Servo motor shaft, 3,500 rpm, 2,000 a year. Stations run rearward from the motor's flange face.

| Station | Neighbour |
|---|---|
| -50 to 0 | coupling or pulley: 24 j6, key 8 x 7 x 40, M8 x 19 centre thread |
| 4 to 7 | rubber flinger, bore 28.5, stretched on |
| 8 to 15 | lip seal for 30 mm |
| 19 to 35 | locating bearing, bore 30, fitted from the front; circlip 30 x 1.5 before it |
| 48.5 to 210.5 | rotor hubs and end rings, bores 35.96 and 35.90, fitted from the rear against a stop |
| 243 to 258 | bearing, bore 25 |
| 265.5 to 290.5 | resolver rotor, bore 17, then an M16 x 1.5 nut, 8 wide |
| to 309 | encoder, bore 9.52 |

Loads: 39.3 N m peak, and 900 N across the shaft at station -25. Coolant reaches the seal.

Everything is fitted from one end or the other, so the diameters step down both ways from a 40 mm collar. Its rear face, at station 48.5, stops the rotor parts.

C45 bar is strong enough. At the keyway, with the centre thread behind it, 39.3 N m gives about 26 MPa; the side pull bends the shaft to about 18 MPa at the front bearing. C45 also hardens locally, which the seal track needs.

That track is 29.9 mm, so the 30 mm bearing passes over it freely and grips only on its own seat of 30.01 mm. Shoulders of 36 and 31 mm locate the bearings' inner rings. A 28.6 mm groove holds the circlip.

The shaft is turned, the keyway milled 4.1 mm deep, and the seats ground between 60 degree centres, so that all run true to one axis. A relief at the inner end of the M16 thread lets the threading tool run out.

The model, in FreeCAD:

```python
"""Shaft."""

import math
import FreeCAD as App
import Part
from FreeCAD import Vector

LEAD_IN = 0.5
TAP_DRILL = {3: 2.5, 4: 3.3, 5: 4.2, 6: 5, 8: 6.8}
PITCH = {3: 0.5, 4: 0.7, 5: 0.8, 6: 1, 8: 1.25}
SEAL_WIDTH = 7
SEAL_AT = 8
FRONT_BEARING, FRONT_BEARING_AT = (30, 62, 16), 19  # 6206
FRONT_BEARING_END = FRONT_BEARING_AT + FRONT_BEARING[2]
REAR_BEARING, REAR_BEARING_AT = (25, 52, 15), 243  # 6205
SHEET, SHEETS = 0.5, 300
STACK = SHEET * SHEETS
STACK_AT = 54.5
RING_WIDTH = 6
CIRCLIP_GROOVE = 1.6
CIRCLIP_GROOVE_D = 28.6
SHAFT_D, SHAFT_LENGTH, SHAFT_THREAD_DEPTH = 24, 50, 19
KEY, KEYWAY_LENGTH, KEYWAY_DEPTH, KEY_AT = (8, 7, 40), 41, 4.1, -26
JOURNAL_FIT = 0.01
SEAL_TRACK_D, SEAL_TRACK_END = 29.9, SEAL_AT + SEAL_WIDTH + 0.5  # 30 h11, hardened; the bearing passes over it freely
SHOULDER_D, COLLAR_D, COLLAR_WIDTH, CORE_SEAT_D, REAR_SHOULDER_D, NECK_D = 36, 40, 6, 36, 31, 22
STUB_D = 9.52
STUB_END = 309
FRONT_CENTRE, REAR_CENTRE = 9.6, 4  # 60 degree centres for grinding
RESOLVER_AT, RESOLVER_LENGTH, RESOLVER_BORE = 265.5, 25, 17
NUT_D = 16
NUT_WIDTH = 8


def tan(degrees):
    return math.tan(math.radians(degrees))


def half_section(points):
    """The half section of a round piece, through points (radius, z)."""
    corners = [Vector(r, 0, z) for r, z in points]
    return Part.Face(Part.makePolygon([*corners, corners[0]]))


def turned(section):
    """The round piece with this half section."""
    return Part.makeSolid(section.revolve(Vector(0, 0, 0), Vector(0, 0, 1), 360))


def drill_section(d, depth, tap_depth):
    """Half section of a blind hole from z = 0 down, with the drill's point; a thread is drawn at its major diameter."""
    r = TAP_DRILL[d] / 2
    return half_section([(0, 0), (d / 2, 0), (d / 2, -tap_depth), (r, -tap_depth),
                         (r, -depth), (0, -depth - r / tan(59))])


def tapped_hole(d, tap_depth):
    """The drill goes three pitches deeper than the thread."""
    return turned(drill_section(d, tap_depth + 3 * PITCH[d], tap_depth))


CORE_END = STACK_AT + STACK
COLLAR_END = STACK_AT - RING_WIDTH
THREAD_AT = RESOLVER_AT + RESOLVER_LENGTH - 0.5
THREAD_END = THREAD_AT + NUT_WIDTH + 2
THREAD_RELIEF, THREAD_RELIEF_D = 2.5, 13.7
SHAFT_STEPS = [(SHAFT_D, 0), (SEAL_TRACK_D, SEAL_TRACK_END), (FRONT_BEARING[0] + JOURNAL_FIT, FRONT_BEARING_END),
               (SHOULDER_D, COLLAR_END - COLLAR_WIDTH), (COLLAR_D, COLLAR_END), (CORE_SEAT_D, CORE_END + RING_WIDTH + 1),
               (REAR_SHOULDER_D, REAR_BEARING_AT), (REAR_BEARING[0] + JOURNAL_FIT, REAR_BEARING_AT + REAR_BEARING[2] + 1),
               (NECK_D, RESOLVER_AT), (RESOLVER_BORE - 0.02, THREAD_AT), (NUT_D, THREAD_END), (STUB_D, STUB_END)]


def shaft_points(steps=SHAFT_STEPS):
    """The shaft's outline, with a lead-in on each step."""
    points, start = [], -SHAFT_LENGTH
    for k, (d, end) in enumerate(steps):
        before, after = steps[k - 1][0] if k else 0, steps[k + 1][0] if k + 1 < len(steps) else 0
        front, back = (LEAD_IN if abs(d - other) > 2 else abs(d - other) / 2 for other in (before, after))
        points += [(d / 2 - front, start), (d / 2, start + front)] if d > before else [(d / 2, start)]
        points += [(d / 2, end - back), (d / 2 - back, end)] if d > after else [(d / 2, end)]
        start = end
    return [p for p, last in zip(points, [(0, 0), *points]) if math.dist(p, last) > 1e-6]


def tube(outer, bore, length, z):
    base = Vector(0, 0, z)
    return Part.makeCylinder(outer / 2, length, base).cut(Part.makeCylinder(bore / 2, length, base))


def keyway():
    x, r = SHAFT_D / 2 - KEYWAY_DEPTH, KEY[0] / 2
    low, high = KEY_AT - KEYWAY_LENGTH / 2 + r, KEY_AT + KEYWAY_LENGTH / 2 - r
    a, b, c, d = Vector(x, r, low), Vector(x, r, high), Vector(x, -r, high), Vector(x, -r, low)
    slot = Part.Wire([
        Part.LineSegment(a, b).toShape(),
        Part.Arc(b, Vector(x, 0, high + r), c).toShape(),
        Part.LineSegment(c, d).toShape(),
        Part.Arc(d, Vector(x, 0, low - r), a).toShape(),
    ])
    return Part.Face(slot).extrude(Vector(KEY[1], 0, 0))


shaft = turned(half_section([(0, FRONT_CENTRE / 2 / tan(30) - SHAFT_LENGTH), (FRONT_CENTRE / 2, -SHAFT_LENGTH), *shaft_points(),
                             (REAR_CENTRE / 2, STUB_END), (0, STUB_END - REAR_CENTRE / 2 / tan(30))]))
shaft = shaft.cut(tube(SHOULDER_D, CIRCLIP_GROOVE_D, CIRCLIP_GROOVE, FRONT_BEARING_AT - CIRCLIP_GROOVE))
shaft = shaft.cut(tube(NUT_D + 0.5, THREAD_RELIEF_D, THREAD_RELIEF, THREAD_AT))
shaft = shaft.cut(keyway())
hole_place = App.Placement(Vector(0, 0, -SHAFT_LENGTH), App.Rotation(Vector(1, 0, 0), 180))
shaft = shaft.cut(tapped_hole(8, SHAFT_THREAD_DEPTH).transformed(hole_place.toMatrix()))

result = shaft.removeSplitter()
Part.show(result)
```
